The driver's console needs a lid that closes it above, in front and behind, and limits the swing of five levers. Annual quantity: 30.

Datum: the levers' common pivot line, at the console's middle.

- Console sides: inner faces 654 mm apart. Their edge is 72 up from 55 forward to 204 behind, then slopes down to 157 forward, 14 down.
- Levers, 12 mm thick and 14 mm wide, at 272, 185, 0, −185 and −272 to the left. Swing from upright, forward and back: 27/0°, 27/8°, 27/12°, 27/8°, 27/13°.
- Handle bolts, M8, through each side: 118 behind, 52 and 26 up.
- Rear face, level with the pivots: a 22 mm stop button in the middle and M10 throttles 200 mm to each side.

Hands push a lever with 100 N, up to 222 mm from its pivot. Gloved users, rain and dust. It goes on from above, after the levers but before their 32 mm knobs and the middle one's 240 mm cross grip.

One sheet can close three sides, so I laser-cut and fold 1.5 mm S235. The top lies 80 mm above the pivots. A front flange slopes at 39°, nearly along the sides' edge, a rear flange carries the stop button and throttles, and two side flanges fit between the console's sides. These measure 653 mm over their outer faces, since 654 mm would fill the whole gap and leave nothing for paint and bending tolerance. The handle bolts then draw the sides in, by 0.5 mm each.

The levers' slots are 16 mm wide, which leaves 2 mm on each side. Their ends are placed where each lever's edge crosses the top at its limits, so the sheet itself is the stop. A 100 N push at the longest lever's end becomes up to 270 N there, or 15 MPa on a 12 × 1.5 mm edge. The front ends stay about 6 mm behind the bend.

Each side flange has two 10.5 mm holes for the handle bolts, with weld nuts inside, since nobody can hold a nut once the cover is on. M8 hexagon weld nuts have a 10.5 mm collar, which wouldn't go into the usual 9 mm hole for an M8 bolt. The cover drops over the levers while they stand upright, still without their knobs and grip, which don't pass the slots.

The part in FreeCAD (millimetres):

```python
"""Console cover.

x runs to the left from the console's middle, y backwards with the levers' pivots at 1060, z up from the underside of the top, which is 78.5 above the pivots.
The heights among the constants count from lower down: there the pivots are at 860.
"""

import math
import FreeCAD as App
import Part
from FreeCAD import Vector

HANDS = (1, -1)  # left, right
NUT_HOLE = 10.5  # takes the collar of an M8 weld nut


def bearing_to(a, b):
    return math.degrees(math.atan2(b[1] - a[1], b[0] - a[0]))


ARM_T = 12
CONSOLE_X, CONSOLE_T, CONSOLE_FRONT, CONSOLE_TOP, CONSOLE_REAR = 330, 3, 893, 932, 1264
CONSOLE_BROW = (1005, 842)
COVER_T, COVER_Z = 1.5, 940
COVER_PLAY = 0.5  # between each side flange and the console's side, for paint and bending tolerance
STALK_BOLTS = [(1178, 912), (1178, 886)]
LEVER_PIVOT = (1060, 860)
LEVER_W = 14
LEVERS = {"gate lever": (272, 0, -27, 0), "left steering lever": (185, -27, 0, 35), "drive lever": (0, 12, -39, 0), "right steering lever": (-185, -27, 0, 35), "gear lever": (-272, -7, -20, 20)}
THROTTLE_X, THROTTLE_Z, STOP_HOLE = 200, 860, 22.3  # the stop button is between the throttles, facing the operator


def holes(shape, d, t, spots):
    return shape.cut([Part.makeCylinder(d / 2, 3 * t, Vector(x, y, -t)) for x, y in spots])


def fold(width, angle, t, r):
    """The bend along the X axis, with the metal on the -Y side; a positive angle folds up.
    Gives the bend and the middle of its axis."""
    a, b, up = Vector(width / 2, 0, 0), Vector(-width / 2, 0, 0), Vector(0, 0, t)
    centre = Vector(0, 0, t + r if angle > 0 else -r)
    profile = Part.Face(Part.makePolygon([a, b, b + up, a + up, a]))
    return profile.revolve(centre, Vector(1 if angle > 0 else -1, 0, 0), abs(angle)), centre


def flange(start, end, angle, t, r, length, d=0, spots=()):
    """A plain flange with its bend, along the top's edge from start to end, which has the metal on its left.
    It has holes of diameter d at spots, counted from the middle of the bend's far end."""
    width = math.dist(start, end)
    bend, centre = fold(width, angle, t, r)
    leg = Part.makeBox(width, length, t, Vector(-width / 2, 0, 0))
    if spots:
        leg = holes(leg, d, t, spots)
    leg.rotate(centre, Vector(1, 0, 0), angle)
    middle = Vector((start[0] + end[0]) / 2, (start[1] + end[1]) / 2, 0)
    place = App.Placement(middle, App.Rotation(Vector(0, 0, 1), bearing_to(end, start)))
    return bend.fuse(leg).transformed(place.toMatrix())


CONSOLE_IN = CONSOLE_X - CONSOLE_T


def slot_end(angle, way):
    """Where the edge of a lever at that angle meets the top of the cover."""
    return LEVER_PIVOT[0] + (COVER_Z - LEVER_PIVOT[1]) * math.tan(math.radians(angle)) + way * (LEVER_W / 2 / math.cos(math.radians(angle)) + 0.05)


half, rear = CONSOLE_IN - COVER_PLAY - 2 * COVER_T, CONSOLE_REAR - 2 * COVER_T
slope = bearing_to((CONSOLE_FRONT, CONSOLE_BROW[1]), (CONSOLE_BROW[0], CONSOLE_TOP))

top = Part.makeBox(2 * half, rear - CONSOLE_BROW[0], COVER_T, Vector(-half, CONSOLE_BROW[0], 0))
slots = []
for x, lean, first, last in LEVERS.values():
    front, back = slot_end(lean + first, -1), slot_end(lean + last, 1)
    slots.append(Part.makeBox(ARM_T + 4, back - front, 3 * COVER_T, Vector(x - (ARM_T + 4) / 2, front, -COVER_T)))  # its ends are the lever's stops
top = top.cut(slots)

flanges = [flange((-half, CONSOLE_BROW[0]), (half, CONSOLE_BROW[0]), -slope, COVER_T, COVER_T, 146)]
down = COVER_Z - 2 * COVER_T - THROTTLE_Z
panel = flange((half, rear), (-half, rear), -90, COVER_T, COVER_T, 155, 10.2, [(hand * THROTTLE_X, down) for hand in HANDS])
panel = panel.cut(Part.makeCylinder(STOP_HOLE / 2, 3 * COVER_T, Vector(0, rear, -COVER_T - down), Vector(0, 1, 0)))
flanges.append(panel)
for hand in HANDS:
    spots = [(hand * ((CONSOLE_BROW[0] + rear) / 2 - y), COVER_Z - 2 * COVER_T - z) for y, z in STALK_BOLTS]
    start, end = [(hand * half, y) for y in (CONSOLE_BROW[0], rear)[::hand]]
    flanges.append(flange(start, end, -90, COVER_T, COVER_T, 64, NUT_HOLE, spots))

result = top.multiFuse(flanges).removeSplitter()
Part.show(result)
```
